- **Purpose:** lead a 4 mm steel wire liner, with shielding gas round it, through the bent neck of a welding torch.
- **Path:** from the rear face of the neck's plug, 76 mm straight, a bend of 22° at 100 mm radius, then 48 mm straight into the torch head.
- **Ends:** the rear 26 mm lies in a brass body and the front 6 mm in a copper head. Both are bored to suit, with 0.1 mm of play, and filled by silver brazing.
- **Onward passage:** the gas way at both ends is 5.2 mm.
- **Neighbours:** two water tubes, 3.5 mm across, run alongside with their centres 5.8 mm from this one's. They are in line with the bend's axis.
- **Tightness:** no gas may escape into the neck, and no water may get in.
- **Volume:** 500 a year.

One unbroken tube has no seam inside the neck where gas and water could meet, so it runs the full 162 mm from plug face to head. Copper takes silver braze well and bends easily.

The bore is 5.2 mm, level with the gas way at both ends, so the liner meets no step when it is pushed in. It leaves π/4 × (5.2² − 4²) = 8.7 mm² for gas.

With a 0.4 mm wall the outside is 6 mm. That leaves 1 mm between this tube and each water tube, and just under 1 mm of brass between their holes in the body. A thicker wall would eat into that web.

The bend's radius is almost 17 times the tube's diameter, so it can be bent without flattening much. The ends are cut square.

The model, in build123d:

```python
"""Guide tube.

Z runs forward along the rear straight; the plug's rear face, where the tube starts, lies at z = 14. The bend leans toward +X.
"""

from types import SimpleNamespace as Sizes
from build123d import *

TORCH = Sizes(seat=50, collar=-26, boss=40, boss_end=-38, cable=-70, handle=170, neck=20, neck_wall=1.5, jacket=22, socket=40, straight=50, bend=22, radius=100, tail=48)
NECK_PLUG = Sizes(d=24, start=14, seat=36, flange=30, shoulder=45, end=58, thread=33, pin=[(8, 0)], seal=28.5, gap=0.5)
GAS_WAY = 5.2
GUIDE_TUBE = 6


def level(z):
    return Plane.XY.offset(z)


NECK_KNEE = TORCH.socket + TORCH.straight
start = NECK_PLUG.start
od = GUIDE_TUBE
bore = GAS_WAY

with BuildPart() as neck:
    with BuildLine(Plane.XZ) as path:
        straight = Line((0, start), (0, NECK_KNEE))
        bend = JernArc(straight @ 1, straight % 1, TORCH.radius, -TORCH.bend)
        Line(bend @ 1, bend @ 1 + (bend % 1) * TORCH.tail)
    with BuildSketch(level(start)):
        Circle(od / 2)
        Circle(bore / 2, mode=Mode.SUBTRACT)
    sweep(path=path.line)

result = neck.part
```
